This is the upper-arm link of a therapy robot, between a shoulder fitting and an elbow fitting whose end faces stand 486 mm apart. Both fittings reach 40 mm into it and are turned to suit its bore, the elbow one needing a clear 55 mm for drive ropes and at least 2 mm of its own wall; each has a 4 mm clocking pin on the underside, 30 mm from the link's end. It must stay stiff under 75 N m of bending and 25 N m of twist, yet be light, since a weak patient moves it; it is in plain sight, is wiped with disinfectant, and 60 are made a year.

Bending and twist together, with ropes inside, ask for a round tube. The elbow fitting needs at least 59 mm of bore: 55 clear and 2 mm of wall a side. Drawn aluminium tube of 63.5 x 2 mm has 59.5 mm, which leaves a little for the adhesive.

Its section modulus is about 5,760 mm³, so 75 N m gives 13 MPa. Stiffness and the bore govern here, and strength comes free. The tube weighs about half a kilogram.

It is sawn to 486 mm with square ends, because the ends seat on the fittings and set the arm's length. Two 4 mm holes are drilled through the lower wall only, in line with each other, 30 mm from each end. Pins in them clock the two fittings while the adhesive cures, so the elbow's axis stays parallel to the shoulder's yaw axis. Painting comes last.

CAD program (CadQuery, mm):

```python
"""Inner tube."""

import cadquery as cq

LINK_LENGTH = 610
TUBE_PIN = (4, 8)
HEAD_FACE = 22
TUBE_D = 63.5
TUBE_WALL = 2
TUBE_END = -102
TUBE_PIN_AT = 30

INNER_TUBE_L = LINK_LENGTH + TUBE_END - HEAD_FACE
INNER_PINS = [(0, z) for z in (TUBE_PIN_AT, INNER_TUBE_L - TUBE_PIN_AT)]  # on the tube's underside

tube = (
    cq.Workplane("XY")
    .circle(TUBE_D / 2)
    .circle(TUBE_D / 2 - TUBE_WALL)
    .extrude(INNER_TUBE_L)
)

pin_holes = (
    cq.Workplane("YZ", origin=(TUBE_D / 2 - TUBE_PIN[1], 0, 0))
    .pushPoints(INNER_PINS)
    .circle(TUBE_PIN[0] / 2)
    .extrude(TUBE_PIN[1] + 1)
)

result = tube.cut(pin_holes)
```
